Design the sleeve that keeps oil mist and splashes off the strain gauges of a torque transducer without carrying any of its torque. Heights count from the middle of the gauge slot. The measuring body has an upper ring 159.9 across (12 to 28) and a lower one 159.3 across (-12 to -28), which twist against each other by hundredths of a millimetre. Each holds an O-ring of 2 mm cord at ±15, in a groove with a floor of 156.8. The upper ring has four radial M4 threads, 10.5 deep, at 20.5, the first at 67.5 degrees. The sleeve slides on from above. Flange faces lie at ±25, the upper one with a pocket 178 across that reaches to 28. At 90 degrees a box, 50 wide and 40 high, sits 85 from the axis at height 0; it brings an O-ring of 32 mean diameter, two M4 screws side by side at its mid-height, 22 apart, that reach 5 deep, and wires through a 10 mm hole. 100 are needed a year.

To carry no torque, the sleeve may be fixed to one ring only. Four countersunk M4 screws hold it to the upper ring, above the O-ring and so outside the sealed room. Its 160 mm bore clears the lower ring by 0.35 mm and squeezes both cords by 20%.

It is turned from 304 tube, 176 mm outside, so it enters the flange's pocket with 1 mm to spare. It runs from -20 to 27: 5 mm off the lower flange and 1 mm off the pocket's floor.

The 8 mm wall is there for the box. A flat milled at 85 mm from the axis is 45.6 mm wide, enough for the box's O-ring, and still leaves about 5 mm of thread for its M4 screws.

Both ends of the bore open by 0.7 mm over 2 mm; the lower one leads the O-rings in. The middle 16 mm is relieved by the same 0.7, because the wire duct and the M4 threads break through there and their edges would cut the upper O-ring as they pass it.

CAD program (build123d, mm):

```python
"""Cover."""

from build123d import *

EDGE, MOUTH = 0.5, 0.3  # chamfers on turned edges and at holes
COVER_D, COVER_BORE, COVER_TOP, COVER_FOOT = 176, 160, 27, -20
LEAD_L, LEAD_H = 2, 0.7  # lead-in for the O-rings
RELIEF_L = 16  # keeps the edges of duct and threads off the O-ring that they pass
COVER_SCREW_D = 4
COVER_CLEAR = 4.5
COVER_SINK = 0.2
COVER_SCREW_COUNT, COVER_SCREW_START, COVER_SCREW_Z = 4, 67.5, 20.5
FLAT_Y, DUCT_D = 85, 10  # seat of the junction box, and the way of the wires into it
BOX_SCREW_D = 4
BOX_SCREW_PITCH = 22
COVER_L = COVER_TOP - COVER_FOOT
SUNK_HEAD = 2.24  # ISO 10642, times the thread's diameter
COVER_SINK_D = SUNK_HEAD * COVER_SCREW_D + 2 * COVER_SINK
BOX_SCREWS = GridLocations(BOX_SCREW_PITCH, 0, 2, 1).locations
RADIALS = [Pos(Z=COVER_SCREW_Z) * turn * Rot(Y=90) for turn in PolarLocations(0, COVER_SCREW_COUNT, COVER_SCREW_START)]
FLIP = Rot(X=180)
FLAT = Pos(Y=FLAT_Y) * Rot(X=-90)
UP, DOWN = (Align.CENTER, Align.CENTER, Align.MIN), (Align.CENTER, Align.CENTER, Align.MAX)


def circles(part, d):
    return part.edges().filter_by(GeomType.CIRCLE).filter_by(lambda edge: abs(2 * edge.radius - d) < 0.1)


with BuildPart() as cover:
    with Locations((0, 0, COVER_FOOT)):
        Cylinder(COVER_D / 2, COVER_L, align=UP)
    chamfer(circles(cover, COVER_D), EDGE)
    Hole(COVER_BORE / 2)
    with Locations(Pos(Z=COVER_TOP), Pos(Z=COVER_FOOT) * FLIP):
        Cone(COVER_BORE / 2, COVER_BORE / 2 + LEAD_H, LEAD_L, align=DOWN, mode=Mode.SUBTRACT)
    with BuildSketch(Plane.XZ):
        bore, half = COVER_BORE / 2, RELIEF_L / 2
        Polygon((bore, -half - LEAD_L), (bore + LEAD_H, -half), (bore + LEAD_H, half), (bore, half + LEAD_L), align=None)
    revolve(axis=Axis.Z, mode=Mode.SUBTRACT)
    with Locations(RADIALS), Locations((0, 0, COVER_D / 2)):
        CounterSinkHole(COVER_CLEAR / 2, COVER_SINK_D / 2, COVER_D - COVER_BORE, 90)
    with Locations(FLAT):
        Box(COVER_D, 2 * COVER_L, COVER_D / 2 - FLAT_Y, align=UP, mode=Mode.SUBTRACT)
        Hole(DUCT_D / 2, COVER_D - COVER_BORE)
        with Locations(BOX_SCREWS):
            CounterSinkHole(BOX_SCREW_D / 2, BOX_SCREW_D / 2 + MOUTH, COVER_D - COVER_BORE, 90)

result = cover.part
```
